A folding machine shows its fold angle on a fixed dial beside the swinging leaf. The leaf needs a pointer that reads on it.

Datum: the axis of an M8 bolt, where it leaves the leaf's front face.
- The bolt also holds the leaf, and clamps the pointer under a 16 mm washer.
- The fold axis runs level, 97 mm above the bolt and 16 mm behind the leaf's face.
- The dial stands upright and square to that axis. Its engraved face is 36 mm outboard of the bolt and looks toward it.
- The marks start at a radius of 69 mm and run inward to 60 mm, every second one to 55 mm. They are 5 degrees apart.
- The tip must come close to the marks without touching at any angle.
- Damp air, gloved hands, no load. 300 a year.

The tip has to reach out toward the dial and up toward its marks, so the pointer leans 40 degrees outward from the bolt. At 52 mm long it then reaches 33 mm out and 40 mm up. The tip stops 2 mm short of the dial, at a radius of about 60 mm, where the shorter marks end.

It tapers to 1.6 mm at the tip. As it lies flat on the leaf's face, the sheet's 1 mm edge is what lies across the scale. At that radius 5 degrees is 5.2 mm, so a mark is read easily to half a division.

The round hub is 18 mm across, so the washer bears on metal all round. The hole is 8.4 mm, a close fit on M8, which keeps the pointer from shifting sideways. Its lean, and so the gap to the dial, is set before the bolt is tightened.

I use 1 mm stainless 304. It needs no coat, which would creep under a bolt that also holds the leaf. The flat outline is cut by laser in one step.

The part in CadQuery (millimetres):

```python
"""Pointer."""

import cadquery as cq

CLOSE_HOLE_D = 8.4  # ISO 273 fine, for M8
POINTER_T = 1
POINTER_LENGTH = 52
POINTER_HUB_R = 9
POINTER_TIP = 1.6

hub = cq.Workplane("XY").circle(POINTER_HUB_R).extrude(POINTER_T)
blade = (
    cq.Workplane("XY")
    .polyline([
        (-POINTER_HUB_R, 0),
        (POINTER_HUB_R, 0),
        (POINTER_TIP / 2, POINTER_LENGTH),
        (-POINTER_TIP / 2, POINTER_LENGTH),
    ])
    .close()
    .extrude(POINTER_T)
)
bore = cq.Workplane("XY").circle(CLOSE_HOLE_D / 2).extrude(POINTER_T)

result = hub.union(blade).cut(bore)
```
